A wire-rope isolator under an accessory plate hangs on two rope rings. This part clamps both ropes to the isolator's lower foot. Datum: the plane through the rope centres, midway between them.
- Ropes: 4 mm stainless, parallel, at x = ±16 mm.
- Foot: its face lies 0.4 mm below the datum and is 36 mm wide along the ropes, with matching half grooves.
- A key on the foot, 4 mm wide, rises 1.8 mm above the datum at x = −6 mm.
- The foot has an M5 thread, 10.5 mm deep, at x = +6 mm.
- A tower stands close behind the foot, so tools reach the clamp only from this part's side.
- Each rope pulls up to 35 N in a bump and must not slip.
- Used outdoors; 200 a year.

The grooves and the key slot all run the same way, so the bar is a 36 mm slice of an extruded 6061-T6 section, drilled in a jig and anodised. It is 41 mm across the ropes and 6 mm thick.

The grooves are 1.6 mm deep. The bar thus stays 0.8 mm off the foot, and the screw's force goes into the ropes. A slot 4.3 mm wide over the key keeps the bar square while it is tightened.

The hole is plain, 5.5 mm, because the thread is in the foot and the screw enters from this side. It lies off centre, so of 4 kN the far rope gets 10/32, or 1.25 kN, still far above what 35 N of pull needs. Bending at the hole is 27,500 N mm ÷ 183 mm³ = 150 MPa, below the alloy's yield.

The model, in build123d:

```python
"""End bar."""

from math import hypot
from build123d import *

CLEAR = {3: 3.4, 4: 4.5, 5: 5.5, 6: 6.6}
WEDGE_W = 36
BAR_L = 41
BAR_T = 6
BAR_GAP = 0.8
BAR_SCREW_UP = 6
BAR_KEY = (-6, 4, 2.2)
ROPE_D = 4
ROPE_SPAN = 32
UP = Vector(0, 0, 1)


def outline(points, plane=Plane.XY):
    """A closed polygon; a third number rounds that corner."""
    with BuildSketch(plane) as sketch:
        corners = [p[:2] for p in points]
        area = sum(a[0] * b[1] - a[1] * b[0] for a, b in zip(corners, corners[1:] + corners[:1]))
        Polygon(*(corners if area > 0 else corners[::-1]), align=None)
        for radius in sorted({p[2] for p in points if len(p) > 2}):
            fillet([v for v in sketch.vertices() if any(p[2:] == (radius,) and hypot(v.X - p[0], v.Y - p[1]) < 1e-4 for p in points)], radius)
    return sketch.sketch


def both_x(points):
    """Half an outline, completed by its mirror image in x."""
    return [p for p in points if p[0]] + [(-p[0], *p[1:]) for p in points[::-1] if p[0]]


def frame(origin, z, x=None):
    return Location(Plane(origin=origin, x_dir=x, z_dir=z))


def on_top(z, points, way=UP):
    return [frame((x, y, z), way) for x, y in points]


def holes(places, section):
    """Holes of one half section (radius, depth); each place looks out of the metal."""
    tool = Solid.revolve(outline([(0, 0), *((r, -depth) for r, depth in section)], Plane.XZ).face(), 360, Axis.Z)
    with Locations(*places):
        add(tool, mode=Mode.SUBTRACT)


def drilled(places, d, depth, lead=0):
    holes(places, [*([(d / 2 + lead, 0), (d / 2, lead)] if lead else [(d / 2, 0)]), (d / 2, depth), (0, depth)])


BAR_TOP = BAR_GAP / 2 + BAR_T
hole = CLEAR[5]

with BuildPart() as bar:
    with BuildSketch(Plane.XZ):
        add(outline(both_x([(BAR_L / 2, BAR_GAP / 2, 0.5), (BAR_L / 2, BAR_TOP, 2)])))
        with Locations((ROPE_SPAN / 2, 0), (-ROPE_SPAN / 2, 0)):
            Circle(ROPE_D / 2, mode=Mode.SUBTRACT)
        with Locations((BAR_KEY[0], 0)):
            Rectangle(BAR_KEY[1] + 0.3, 2 * BAR_KEY[2], mode=Mode.SUBTRACT)
    extrude(amount=WEDGE_W / 2, both=True)
    drilled(on_top(BAR_TOP, [(BAR_SCREW_UP, 0)]), hole, BAR_T)

result = bar.part
```
